A compression spring helps a robot's shoulder lift. This housing contains it and swings between two cheeks. Distances are from the trunnion axis, positive toward the rod's outlet.

- Cheeks 256 mm apart; 60 mm trunnion pins in bushes, 65 mm outside and 12 long.
- Spring 206 mm in diameter, lying level, in a 2 mm plastic liner that keeps it off the wall.
- The spring pushes outward on a 25 mm lid whose inner face is at +425, with 4.7 to 13.9 kN, up to 1.5 million times.
- The lid is centred by a 224 mm bore, 3.5 deep, and held by eight M12 at (±102, ±68) and (±68, ±102).
- The rod's inner end comes to -299.
- An M16 jack screw on the axis must be able to push on that end with 5 kN during assembly.
- The housing stands upright on its closed end in the spring press.

Needed: 200 a year.

A long pot, closed at one end and with bosses on its sides, suits a sand casting with two cores. One forms the bore. The other, a flat one, forms the closed end, because the pattern is drawn across the axis and the foot ring there would tear the sand inside it. I use A356 and mill the mouth and the trunnion seats.

The bore is 214 mm: 206 for the spring, 4 for the liner and 2 mm of play all round. The wall is 8 mm. Between trunnions and lid it is in tension, 13,900 ÷ 5,580 mm² = 2.5 MPa, so casting practice sets the thickness. The mouth thickens to a 240 mm bevelled square, 32 mm deep, for the lid's threads.

The trunnion bosses are also 240 mm across, which leaves 8 mm to each cheek. Each bush bears 6,950 ÷ (60 × 12) = 9.7 MPa.

The floor's inner face lies at -303, 4 mm behind the rod's end. A boss gives the jack screw 26 mm of thread, and a ring of the same height round it is the foot for the press.

The part in FreeCAD (millimetres):

```python
"""Balancer housing."""

import math

import FreeCAD as App
import Part
from FreeCAD import Vector

STOCK = 4  # on machined faces of castings
ROOT = 6  # fillet at the foot of cast ribs and bosses
LEAD = 1  # lead-in chamfer of seats and spigots
DRAFT = 1.5  # degrees, on the walls that a pattern forms
TOOLING_HOLE = 9  # holds a casting on the machine's fixture


def polar(r, angle):
    return r * math.cos(math.radians(angle)), r * math.sin(math.radians(angle))


def ring(circle, count, start=0):
    return tuple(polar(circle / 2, start + 360 * k / count) for k in range(count))


TRUNNION_D = 60
BALANCER_R = 115
BALANCER_BORE = 214
BALANCER_END = -315
BALANCER_MOUTH = 425
BALANCER_SQUARE = 240
LID_CORNER = (36, 30)  # bevel, and radius of its blends
LID_PILOT = 224
LID_SPIGOT = 3
BALANCER_FLOOR = 12
JACK_BOSS = 14
LID_HOLES = tuple((su * u, sv * v) for u, v in ((102, 68), (68, 102)) for su in (-1, 1) for sv in (-1, 1))

ORIGIN = Vector(0, 0, 0)
X, Y, Z = Vector(1, 0, 0), Vector(0, 1, 0), Vector(0, 0, 1)


def outline(*corners):
    """A wire through corners (u, v) or (u, v, radius)."""
    points, runs = [Vector(c[0], c[1], 0) for c in corners], []
    for k, (corner, p) in enumerate(zip(corners, points)):
        if len(corner) == 2:
            runs.append((p,))
            continue
        a = (points[k - 1] - p).normalize()
        b = (points[(k + 1) % len(points)] - p).normalize()
        half, r = math.acos(a.dot(b)) / 2, corner[2]
        middle = (a + b).normalize()
        runs.append((p + a * (r / math.tan(half)), p + middle * (r / math.sin(half) - r), p + b * (r / math.tan(half))))
    edges = []
    for before, run in zip(runs[-1:] + runs, runs):
        if (run[0] - before[-1]).Length > 1e-6:
            edges.append(Part.LineSegment(before[-1], run[0]).toShape())
        if len(run) == 3:
            edges.append(Part.Arc(*run).toShape())
    return Part.Wire(edges)


def centred(width, height, r):
    u, v = width / 2, height / 2
    return outline((-u, -v, r), (u, -v, r), (u, v, r), (-u, v, r))


def octagon(width, height, corner, radius):
    u, v = width / 2, height / 2
    half = ((u, corner - v), (u, v - corner), (u - corner, v), (corner - u, v))
    return outline(*[(side * a, side * b, radius) for side in (1, -1) for a, b in half])


def spin(*profile):
    """Revolves corners (radius, height) about the z axis, with the seam at -y, clear of bosses and pads."""
    section = Part.Face(outline(*profile)).rotated(ORIGIN, X, 90).rotated(ORIGIN, Z, -90)
    return Part.makeSolid(section.revolve(ORIGIN, Z, 360).Shells[0])


def blend(casting, direction, radius=ROOT):
    """Rounds the inside corner where the feature that lies in a direction meets the round wall."""
    rim = [e for e in casting.Edges
           if e.CenterOfMass.dot(direction) > 100
           and all(abs(math.hypot(p.x, p.y) - BALANCER_R) < 0.01 for p in e.discretize(9))]
    return casting.makeFillet(radius, rim)


def balancer_housing_casting():
    foot = BALANCER_END - JACK_BOSS
    housing = spin(
        (0, foot), (22, foot, 3), (30, BALANCER_END, 6),
        # it stands on this ring in the mill and in the spring press
        (75.5 + 1 / 15, BALANCER_END, 2), (76.5, foot), (83.5, foot), (84.5 - 1 / 15, BALANCER_END, 2),
        (BALANCER_R, BALANCER_END, 20), (BALANCER_R, BALANCER_MOUTH), (0, BALANCER_MOUTH))

    # lid flange
    flange = Part.Face(octagon(BALANCER_SQUARE, BALANCER_SQUARE, *LID_CORNER)).extrude(Z * (32 + LID_SPIGOT + STOCK))
    flange.translate(Vector(0, 0, BALANCER_MOUTH - 32))
    housing = blend(housing.fuse(flange), Z, 4)

    # trunnion bosses
    for side in (1, -1):
        start = Vector(side * (BALANCER_SQUARE / 2 + STOCK - 30), 0, 0)
        boss = Part.makeCylinder(96 / 2, 30, start, X * side)
        housing = blend(housing.fuse(boss), X * side, 4)

    # pad for the warning plate
    taper = 20 * math.tan(math.radians(DRAFT))
    base = centred(60, 220, 8)
    top = centred(60 - 2 * taper, 220 - 2 * taper, 8 - taper).translated(Vector(0, 0, 20))
    plate = Part.makeLoft([base, top], True, True).rotated(ORIGIN, X, -90)
    plate.translate(Vector(0, BALANCER_R - 10, 0))
    housing = blend(housing.fuse(plate), Y)

    floor = BALANCER_END + BALANCER_FLOOR
    bore = spin((0, floor), (BALANCER_BORE / 2, floor, 12), (BALANCER_BORE / 2, BALANCER_MOUTH + 10), (0, BALANCER_MOUTH + 10))
    return housing.cut(bore)


cuts = []

# tooling holes
sink, sunk, depth = 16, 14, 32 + LID_SPIGOT + STOCK + 1
cone = 0.3 * (sink - TOOLING_HOLE)  # of a sink that a twist drill leaves
hole = spin((0, -depth), (TOOLING_HOLE / 2, -depth), (TOOLING_HOLE / 2, -sunk - cone), (sink / 2, -sunk), (sink / 2, 0), (0, 0))
for x, y in ring(256, 4, 45):
    cuts.append(hole.translated(Vector(x, y, BALANCER_MOUTH + LID_SPIGOT + STOCK)))

# spigot face
width = BALANCER_SQUARE + 10
cuts.append(Part.makeBox(width, width, STOCK + 1, Vector(-width / 2, -width / 2, BALANCER_MOUTH + LID_SPIGOT)))

# lid face and spigot
island = (LID_PILOT - 0.25) / 2
lid_top = BALANCER_MOUTH + LID_SPIGOT + 1
cuts.append(spin((island, BALANCER_MOUTH), (300 / 2, BALANCER_MOUTH), (300 / 2, lid_top), (island, lid_top)))

# jack screw
cuts.append(Part.makeCylinder(16 / 2, JACK_BOSS + BALANCER_FLOOR + 2, Vector(0, 0, BALANCER_END - JACK_BOSS - 1)))

# lid screws
for x, y in LID_HOLES:
    cuts.append(Part.makeCylinder(12 / 2, 32 + 1, Vector(x, y, BALANCER_MOUTH - 32)))

# trunnion bosses and bush seats
r = (TRUNNION_D + 5) / 2
seat = spin((0, -22), (r, -22), (r, -LEAD), (r + LEAD, 0), (r + LEAD, 1), (0, 1))
for side in (1, -1):
    face = Vector(side * BALANCER_SQUARE / 2, 0, 0)
    cuts.append(Part.makeCylinder(104 / 2, STOCK + 1, face, X * side))
    cuts.append(seat.rotated(ORIGIN, Y, 90 * side).translated(face))

housing = balancer_housing_casting()
for tool in cuts:
    housing = housing.cut(tool)

result = housing
Part.show(result)
```
